- Upper cover of a spraying drone's body; keeps spray and rain off the electronics. 250 a year.
- Datum: body centre, at the height of the arm axes.
- Lower shell: twelve-sided, flats 181 mm from the centre facing the arms and 174 mm between them, corners R30. Its rim is 0.8 mm below datum, under a 2 mm rubber web that the two shells must squeeze to 1.6 mm.
- Six arms at 30, 90, 150, 210, 270 and 330°, each in a rubber neck of 46.6 mm that the shells must squeeze.
- Six posts inside the flats at 0, 60, 120, 180, 240 and 300°, shifted along them by 0, 38, -38, 0, 38 and -38 mm. Their faces stand 172 mm out at datum and lean in 3°. Each takes an M3 screw 9 mm up.
- Satellite antenna in the centre, 60 mm across, top at 91 mm; it must receive through the cover.
- Sun, pesticide, daily rinsing.

A cover this wide, at 250 a year, doesn't pay for an injection tool, so I vacuum-form it. ASA stands up to sunlight and lets the antenna's signal through.

The sides lean in by 3°, which matches the posts and frees the part from its mould. The wall is 2 mm. The top is a dome of 325 mm radius that sheds water and is stiffer than a flat lid. Its crown is 97 mm above datum, which leaves 4 mm over the middle of the antenna and about 3 mm at its edge. A 9 mm round joins dome and sides, so the sheet isn't drawn over a sharp corner.

The rim is trimmed 0.8 mm above datum to leave room for the web. Half-round notches of 46 mm squeeze the 46.6 mm necks. Six 3.4 mm holes take the post screws.

CAD program (build123d, mm):

```python
"""Canopy."""

import functools
import math
from build123d import *

def sin(angle):
    return math.sin(math.radians(angle))


def cos(angle):
    return math.cos(math.radians(angle))


def tan(angle):
    return math.tan(math.radians(angle))


def polar(radius, angle):
    return radius * cos(angle), radius * sin(angle)


CLEAR = {3: 3.4, 4: 4.5, 5: 5.5, 6: 6.6}  # clearance holes
ARM_ANGLES = [30 + 60 * k for k in range(6)]
SHELL_AT_ARM, SHELL_BETWEEN, SHELL_CORNER, SHELL_WALL, SHELL_DRAFT = 181, 174, 30, 2, 3
CANOPY_H, CANOPY_DOME_R, SHELL_EDGE, BELLY_H = 97, 325, 9, 41
SHELL_SCREW_Z = 9
SHELL_SEAM = 1.6
ARM_HOLE = 46
POST_SIDES = [(0, 0), (60, 38), (120, -38), (180, 0), (240, 38), (300, -38)]  # side of the shell, shift along it


def plan(sides):
    """The corners of a convex outline whose sides are (bearing, distance)."""
    return [((p * sin(b) - q * sin(a)) / sin(b - a), (q * cos(a) - p * cos(b)) / sin(b - a)) for (a, p), (b, q) in zip(sides, sides[1:] + sides[:1])]


def facing(point, way):
    """The place of a screw, nut or pin whose own z points this way."""
    return Plane(point, z_dir=way).location


def rod(diameter, start, end, mode=Mode.ADD):
    """A round feature from one point to another, on the part that is being built."""
    run = Vector(end) - Vector(start)
    add(Solid.make_cylinder(diameter / 2, run.length, Plane(start, z_dir=run)), mode=mode)


def bore(diameter, start, end):
    rod(diameter, start, end, Mode.SUBTRACT)


POSTS = [Rot(0, 0, side) * Pos(0, shift) for side, shift in POST_SIDES]


def shell_screw(up, inset=0):
    """Where a rim screw meets the shell's side, and the way that its head faces."""
    normal = Vector(cos(SHELL_DRAFT), 0, up * sin(SHELL_DRAFT))
    return facing(Vector(SHELL_BETWEEN - SHELL_SCREW_Z * tan(SHELL_DRAFT), 0, up * SHELL_SCREW_Z) - normal * inset, normal)


def body_plan(inset):
    """Twelve sides: a face for each arm, and one between."""
    with BuildSketch() as sketch:
        Polygon(*plan([(a, (SHELL_AT_ARM if a % 60 else SHELL_BETWEEN) - inset) for a in range(0, 360, 30)]), align=None)
        fillet(sketch.vertices(), SHELL_CORNER - inset)
    return sketch.sketch


@functools.cache
def shell_solid(up, inset):
    """The canopy (up = 1) or the belly (up = -1) as a solid, inset from its skin."""
    height = CANOPY_H if up > 0 else BELLY_H - inset
    with BuildPart() as solid:
        loft([body_plan(inset), Pos(0, 0, up * height) * body_plan(inset + height * tan(SHELL_DRAFT))], ruled=True)
        if up > 0:
            with Locations((0, 0, CANOPY_H - CANOPY_DOME_R)):
                Sphere(CANOPY_DOME_R - inset, rotation=(0, 90, 0), mode=Mode.INTERSECT)
        fillet(solid.faces().sort_by(SortBy.AREA).filter_by(lambda face: abs(face.center().Z) > 1)[-1].edges(), SHELL_EDGE - inset)
    return solid.part


up = 1

with BuildPart() as piece:
    add(shell_solid(up, 0))
    add(shell_solid(up, SHELL_WALL), mode=Mode.SUBTRACT)
    Box(3 * SHELL_AT_ARM, 3 * SHELL_AT_ARM, SHELL_SEAM, mode=Mode.SUBTRACT)
    for angle in ARM_ANGLES:
        bore(ARM_HOLE, polar(SHELL_AT_ARM - 10, angle), polar(SHELL_AT_ARM + 5, angle))
    for post in POSTS:
        bore(CLEAR[3], (post * shell_screw(up, -1)).position, (post * shell_screw(up, 2 * SHELL_WALL)).position)

result = piece.part
```
